A belt conveyor's drum is a tube, 50 outside and 44 inside. At one end it needs a shaft that takes the torque of a gearmotor pushed on to it.

Distances are from the drum's finished end face.
- The part is joined to the tube for good and forms that end face.
- A side plate with a 28 mm hole lies from 8 to 11.
- The gearmotor's hollow shaft has a 20 mm bore with a 6 mm keyway, and reaches from 19 to 121. A key of 6 x 6 x 22 with round ends is used.
- A set screw M6 in the hollow shaft bears on the part at 114, a quarter turn from the key.
- Torque is 15 N m, with peaks of 25.
- This end also carries up to 600 N from the belt, supported by the hollow shaft.
- The gearmotor must slide off by hand after years of use.

Each machine has two; 80 a year.

One turned piece does three jobs. A spigot of 43.8 mm, 20 long, centres it in the tube. A collar, 50 across and 4 thick, butts on the tube's end and gives the weld its place. The shaft is 20 mm and ends at 121, flush with the hollow shaft, so the bore carries it over its whole length, but for a groove near the end.

Taking the belt's 600 N at the middle of the hollow shaft, 70 mm out, the bending moment is 42 N m. That is 54 MPa in a 20 mm shaft. It reverses with each turn, and a sharp corner at the collar would about double it, to some 110 MPa. S235 stands about 180 MPa of reversed bending, so even that would hold; a radius of 1 mm turned in that corner adds to the margin.

The keyway is 3.5 deep, from 55 to 77, near the middle of the hollow shaft. At 25 N m the key's side carries 2,500 N on 16 x 2.5 mm, or 63 MPa.

The shaft's end has a 1 mm chamfer to start the gearmotor. Zinc plating keeps the joint from rusting fast, and assembly paste, brushed on when the gearmotor is fitted, keeps the zinc from wearing off. But 8 µm of zinc a side adds 0.016 mm, and a shaft turned to the bore's own 20 mm may then not go into an H7 bore by hand. So it is turned to 19.97 mm, to measure 19.980 to 19.993 mm (g6) when plated, which leaves at least 0.007 mm of play. The model has the middle of that, 19.986 mm.

The set screw raises a burr on the shaft at 114. On a plain shaft the bore would jam on it as the gearmotor is drawn off, and the gearmotor wouldn't slide off by hand. So the shaft has a groove, 19 mm across, from 110 to 118. The screw bears on its floor, 0.5 mm down, where the burr stays below the surface and the bore passes over it.

The part in CadQuery (millimetres):

```python
"""Drive journal."""

import cadquery as cq

SERVO_80_KEY = 6
KEY_RISE = 2.5
SHAFT_D = 20
SHAFT_PLAY = 0.014  # down to the middle of 20 g6, measured over the zinc; turned to 19.97 before plating
KEY_L = 22
DRUM_D = 50
DRUM_WALL = 3
JOURNAL_PLUG = 20
JOURNAL_COLLAR = 4
DRIVE_JOURNAL = 121
JOURNAL_KEY = 66
JOURNAL_RADIUS = 1
SCREW_GROOVE = (19, 110, 118)  # diameter, start, end


def journal(length):
    """The plug goes into the drum's tube; z = 0 is the drum's end."""
    plug, r, back = DRUM_D / 2 - DRUM_WALL - 0.1, (SHAFT_D - SHAFT_PLAY) / 2, -JOURNAL_COLLAR - JOURNAL_PLUG
    return (
        cq.Workplane("XZ")
        .polyline([
            (0, back), (plug - 1, back), (plug, back + 1), (plug, -JOURNAL_COLLAR),
            (DRUM_D / 2, -JOURNAL_COLLAR), (DRUM_D / 2, 0), (r, 0),
            (r, length - 1), (r - 1, length), (0, length),
        ])
        .close()
        .revolve(360, (0, 0, 0), (0, 1, 0))
    )


def make_drive_journal():
    # the shaft's corner at the collar
    corner = cq.selectors.BoxSelector((-SHAFT_D, -SHAFT_D, -0.1), (SHAFT_D, SHAFT_D, 0.1), boundingbox=True)
    part = journal(DRIVE_JOURNAL).edges(corner).fillet(JOURNAL_RADIUS)

    # keeps the set screw's burr below the surface
    d, low, high = SCREW_GROOVE
    groove = cq.Workplane("XY", origin=(0, 0, low)).circle(SHAFT_D).circle(d / 2).extrude(high - low)

    # DIN 6885 keyway
    key_floor = SHAFT_D / 2 + KEY_RISE - SERVO_80_KEY
    keyway = (
        cq.Workplane("YZ", origin=(key_floor, 0, JOURNAL_KEY))
        .slot2D(KEY_L, SERVO_80_KEY, 90)
        .extrude(SHAFT_D - key_floor)
    )
    return part.cut(groove).cut(keyway)


result = make_drive_journal()
```
